- Where it sits: over the motor pinion's fixed hood in a hobby servo, on a pin rising from that hood.
- Datum, mm: pin axis; Z 0 is 4.7 below the top of the hood's boss, on which the gear rests.
- Hood: 6.6 diameter up to Z 1.8, then a 3.6 boss. Pin: 1.5 diameter.
- Input, 4:1: a 12-tooth nylon pinion, module 0.3, 25°, shift +0.2, 9 away, Z −0.3 to 2.3.
- Output: a 35-tooth glass-filled nylon wheel, module 0.4, 25°, shift −0.2, 9 away, Z 7.3 to 11.2.
- Between them on that same axis turns a pinion of 7.65 diameter, Z 2.3 to 7.3.
- A fixed boss overhead ends at Z 11.35.
- Stall torque 0.057 N m; about 910 rpm on 6 V, greased.
- Quantity: 200,000 a year.

The hood stands where a plain gear's hub would be, so this gear is shaped like a hat. The brim carries the 48-tooth wheel, 2 mm wide, and the crown carries the 10-tooth pinion.

The hollow is 7.2 mm wide, which leaves 0.3 mm round the hood. Outside, the hat measures 9.2 mm. That gives a 1 mm wall and keeps it over half a millimetre from the neighbouring pinion. The crown is 1.5 mm thick and rests on the boss.

Only the part above the hollow runs on the pin, but that bore is still 6.5 mm long at 1.53 mm diameter, enough to keep the brim from wobbling. The top ends at Z 11.2, for 0.15 mm of end play.

It is injection moulded in acetal, a good partner for the nylon on either side. Both sets of teeth and the pin bore lie in one mould half, so they run true to each other. The other half cores the hat.

CAD program (build123d, mm):

```python
"""Second gear. Hat-shaped: it covers the hood over the motor pinion."""

from collections import namedtuple
from math import acos, cos, degrees, pi, radians, sin, tan
from build123d import *

DRAFT = 0.5
LEAD_IN, EDGE_R, INNER_R = 0.3, 0.2, 0.35
FACE_GAP = 0.3
PIN_PLAY = 0.03
DECK_Z = 22.7
Mesh = namedtuple("Mesh", "module pinion wheel pressure_angle shift face thicker")
MESHES = [
    Mesh(0.3, 10, 50, 20, 0.4, 1, (0, -0.2)),
    Mesh(0.3, 12, 48, 25, 0.2, 2, (0, -0.15)),
    Mesh(0.4, 10, 35, 25, 0.2, 3.9, (0.05, -0.15)),
    Mesh(0.5, 13, 33, 25, 0.15, 4.7, (-0.1, 0.02)),
]
GEAR1_Z = DECK_Z + 0.5
GEAR2_Z = GEAR1_Z + MESHES[0].face + FACE_GAP
GEAR3_Z = GEAR2_Z + MESHES[1].face + FACE_GAP
GEARS_TOP = GEAR3_Z + MESHES[3].face + FACE_GAP + MESHES[2].face
HAT_BORE, HAT_D, HAT_DEPTH, HAT_T = 7.2, 9.2, 4.7, 1.5  # gear 2
PIN_D = 1.5
GEAR_BORE = PIN_D + PIN_PLAY


def level(z, x=0, y=0):
    return Plane(origin=(x, y, z))


def polar(r, angle):
    return r * cos(radians(angle)), r * sin(radians(angle))


def disc(d, z, x=0, y=0):
    with BuildSketch(level(z, x, y)) as sketch:
        Circle(d / 2)
    return sketch.sketch


def drafted(outline, height, angle=DRAFT, radius=0.0):
    """The outline extruded up (or down, if height is negative), drawing in by the draft angle; radius rounds its far end."""
    solids = []
    for face in outline.faces():
        with BuildPart() as body:
            extrude(face, abs(height), dir=(0, 0, height))
            draft(body.faces().filter_by(Plane.XY, reverse=True), Plane(origin=face.center(), z_dir=(0, 0, height)), angle)
            if radius:
                fillet(body.faces().sort_by(Axis.Z)[-1 if height > 0 else 0].edges(), radius)
        solids.append(body.solid())
    return solids


def turned(*outline):
    """A round body about Z from (diameter, z) points, closed along the axis."""
    points = [(0, outline[0][1]), *((d / 2, z) for d, z in outline), (0, outline[-1][1])]
    with BuildPart() as body:
        with BuildSketch(Plane.XZ):
            Polygon(*points, align=None)
        revolve(axis=Axis.Z)
    return body.part


def bore(d, mouth, floor, x=0, y=0, draft=0.0):
    """A hole along Z with a lead-in chamfer at its mouth."""
    way = 1 if floor > mouth else -1
    narrow = d - 2 * abs(floor - mouth) * tan(radians(draft))
    return Pos(x, y) * turned((d + 2 * LEAD_IN, mouth), (d, mouth + way * LEAD_IN), (narrow, floor))


def ring(shape, d, z):
    """The circular edge of about that diameter at height z."""
    circles = shape.edges().filter_by(GeomType.CIRCLE).filter_by_position(Axis.Z, z - 0.01, z + 0.01)
    return circles.sort_by(lambda edge: abs(edge.length - pi * d))[0]


def tip_diameter(module, teeth, shift):
    return module * (teeth + 2 + 2 * shift)


def gear_outline(mesh, teeth, shift, thicker, z, phase):
    """Involute spur teeth with round roots; with phase 0 a tooth points along +X, with 0.5 a gap."""
    module, alpha = mesh.module, radians(mesh.pressure_angle)
    base = module * teeth / 2 * cos(alpha)
    tip = tip_diameter(module, teeth, shift) / 2
    root = tip - 2.25 * module
    foot = root + 0.25 * module
    start = max(foot, base)
    involute = lambda a: tan(a) - a
    half = lambda r: degrees((pi / 2 + 2 * shift * tan(alpha) + thicker) / teeth + involute(alpha) - involute(acos(base / r)))
    pitch = 360 / teeth
    with BuildLine() as tooth:
        for side in (-1, 1):
            ThreePointArc(*(polar(r, side * half(r)) for r in (start, (start + tip) / 2, tip)))
            if start > foot:
                Line(polar(foot, side * half(start)), polar(start, side * half(start)))
        CenterArc((0, 0), tip, -half(tip), 2 * half(tip))
        ThreePointArc(polar(foot, half(start)), polar(root, pitch / 2), polar(foot, pitch - half(start)))
    with BuildSketch(level(z)) as sketch:
        make_face([edge.rotate(Axis.Z, (k + phase) * pitch) for k in range(teeth) for edge in tooth.edges()])
    return sketch.sketch


def wheel(stage, z, phase=0.0):
    mesh = MESHES[stage]
    return gear_outline(mesh, mesh.wheel, -mesh.shift, mesh.thicker[1], z, phase)


def pinion(stage, z, phase=0.0):
    mesh = MESHES[stage]
    return gear_outline(mesh, mesh.pinion, mesh.shift, mesh.thicker[0], z, phase)


face, crown, top = MESHES[1].face, HAT_DEPTH + HAT_T, GEARS_TOP - GEAR2_Z
with BuildPart() as gear:
    extrude(wheel(1, 0, phase=0.5), face)
    add(drafted(disc(HAT_D, face), crown - face, 1))
    fillet(gear.faces().sort_by(Axis.Z)[-1].edges(), 0.5)
    extrude(pinion(2, crown, phase=0.5), top - crown)
    add(bore(HAT_BORE, 0, HAT_DEPTH, draft=1), mode=Mode.SUBTRACT)
    fillet(ring(gear, HAT_D, face), EDGE_R)
    fillet(ring(gear, HAT_BORE, HAT_DEPTH), INNER_R)
    add(bore(GEAR_BORE, HAT_DEPTH, top), mode=Mode.SUBTRACT)

result = gear.part
```
